Sets the height of a line sensor under the front edge of a table robot.
- Datum: underside of the base plate. At the sensor the floor lies 17.0 mm below it when the robot stands still.
- The sensor's board is 1.6 mm thick with a 7 mm high eye on its lower side. The eye works 3 to 8 mm from the paper.
- The board's upper side has solder points up to 2 mm high.
- An M3 × 10 screw passes through board, this piece and the 3 mm base into a nut 2.4 mm high. Holes in both are 3.2 mm.
- Load: the screw's pull, about 300 N by hand.
- 12,000 a year.

Board and eye take 8.6 of the 17.0 mm, so 8.4 mm is left to share between this gap and the paper. A height of 3 mm clears the solder by 1 mm and puts the eye 5.4 mm from the paper, near the middle of its range. It also suits the screw: 1.6 + 3 + 3 + 2.4 = 10 mm, so the tip ends flush with the nut.

A plain ring is enough. With 6 mm outside and a 3.2 mm hole, the smaller end has about 19 mm² of face. The screw presses it with 300/19 = 16 MPa, which ABS bears.

It is moulded, with 1 degree of draft outside so that it drops from a simple open-and-shut mould.

The model, in CadQuery:

```python
"""Spacer. z = 0 lies on the underside of the base plate; +Z points down, to the sensor's board."""

import cadquery as cq

KIT_HOLE = 3.2  # passes M3
DRAFT = 1
SPACER_D, SPACER_H = 6, 3

result = (
    cq.Workplane("XY")
    .circle(SPACER_D / 2)
    .extrude(SPACER_H, taper=DRAFT)
    .cut(cq.Workplane("XY").circle(KIT_HOLE / 2).extrude(SPACER_H))
)
```
